The two ball screw drives of a microscope stage each need their tail end closed against fingers and dirt. Measure from the screw's axis and the drive's tail face. The housing to be closed reaches 34 mm to one side, 17 mm up and 17 mm down; on the other side a wall stands at 23 mm. Under one of the drives another cover lies 18 mm below the axis. The tail face has four M2 threads, 4 deep, at 10 mm either side of the axis and 14 mm above and below it. On one drive a 5 mm shaft turns through the plate to a hand knob, whose inner face runs 6 mm from the tail face. The plate carries no drive load, only knocks in handling. One design should serve both drives, 400 a year.

A flat plate does the job, and the knob limits it to less than 6 mm. I make it 5 mm thick, which leaves 1 mm to the knob. It is milled from 6061-T6, since it needs counterbores and threads in its edge; the second set-up faces it off its carrier.

The outline is 56.8 x 34.5 mm. It runs from 34 mm on one side to 22.8 mm on the other, 0.2 short of the wall, and covers the full height to be closed. Its lower edge, 17.5 mm below the axis, clears the cover beneath by 0.5 mm.

A 7 mm hole gives the 5 mm shaft 1 mm all round. The drive without a knob uses the same plate. There an open 7 mm hole would let dirt in, so a 12 mm disc of self-adhesive polyester film, 0.25 mm thick, is stuck over it on the outside. It holds on 2.5 mm all round, and 200 a year are needed.

Four M2 screws sit in counterbores 2.2 mm deep, so their 2 mm heads lie below the face and nothing catches a hand. That leaves 2.8 mm under the heads, and M2 x 6 reaches 3.2 mm into the 4 mm threads. There are also two spare M2.5 threads in the top edge, and two more and a 1.6 mm hole in the face. The two threads in the face lie over the open housing, where through holes would let dirt in, so they are blind and 3 mm deep. Their tap drill goes 3.7 mm deep and leaves 1.3 mm of the plate, or 0.7 mm at its point; for threads 4 mm deep, like those in the edge, the point would break through. The 1.6 mm hole does run through, but the tail face closes it from behind.

The model, in build123d:

```python
"""End plate."""

from build123d import *

INSERT_D = 5
PITCH = {2: 0.4, 2.5: 0.45, 3: 0.5, 4: 0.7, INSERT_D: 0.5}
CORE = {d: round(d - pitch, 2) for d, pitch in PITCH.items()}
CLEAR = {2: 2.4, 2.5: 2.9, 3: 3.4, 4: 4.5}
HEAD_BORE = {2: 4.2, 2.5: 4.8, 3: 6}
COVER_TOP = 17  # above the screw axis
END_T = 5
END_OUT = 34
END_IN = 22.8
END_BELOW = 17.5
END_BORE = 7  # on the drive without a knob a stuck-on disc closes it
END_SINK = 2.2
END_SCREWS = [(a * 10, b * 14) for a in (-1, 1) for b in (-1, 1)]
END_FACE_HOLES = [(-30, s * 11.5) for s in (-1, 1)]  # spare M2.5 threads
END_FACE_TAP = 3  # blind, to keep dirt out of the housing
END_TOP_HOLES = (-17.5, 17.5)
END_PIN_HOLE, END_PIN_D = (-15, 11.5), 1.6
SPARE_TAP = 4
ABOVE = (0, 0, 1)
DOWN = (Align.CENTER, Align.CENTER, Align.MAX)


def facing(point, way):
    """A place whose Z points along way: out of a hole's mouth, or from a screw's shank to its head."""
    return Location(Plane(point, z_dir=way))


def at_height(points, z, way=ABOVE):
    return [facing((x, y, z), way) for x, y in points]


def across(points, x, way):
    return [facing((x, y, z), (way, 0, 0)) for y, z in points]


def span(x0, x1, y0, y1, radius=0, mode=Mode.ADD):
    """A rectangle of the open sketch, by its sides."""
    with Locations(((x0 + x1) / 2, (y0 + y1) / 2)):
        if radius:
            RectangleRounded(abs(x1 - x0), abs(y1 - y0), radius, mode=mode)
        else:
            Rectangle(abs(x1 - x0), abs(y1 - y0), mode=mode)


def drilled(places, d, depth):
    with Locations(*places):
        Cylinder(d / 2, depth, align=DOWN, mode=Mode.SUBTRACT)


def core_depth(size, depth):
    """How deep the tap drill goes for a blind thread."""
    return round(depth + 1.6 * PITCH[size], 1)


def tapped(places, size, depth):
    """Blind threads, with the tap drill's hole below them."""
    drilled(places, size, depth)
    drilled(places, CORE[size], core_depth(size, depth))


def counterbored(places, size, sink, depth):
    drilled(places, CLEAR[size], depth)
    drilled(places, HEAD_BORE[size], sink)


with BuildPart() as plate:
    with BuildSketch(Plane.YZ):
        span(-END_OUT, END_IN, -END_BELOW, COVER_TOP)
        Circle(END_BORE / 2, mode=Mode.SUBTRACT)
    extrude(amount=END_T)
    counterbored(across(END_SCREWS, END_T, 1), 2, END_SINK, END_T)
    tapped(across(END_FACE_HOLES, END_T, 1), 2.5, END_FACE_TAP)
    drilled(across([END_PIN_HOLE], END_T, 1), END_PIN_D, END_T)
    tapped(at_height([(END_T / 2, y) for y in END_TOP_HOLES], COVER_TOP), 2.5, SPARE_TAP)

result = plate.part
```
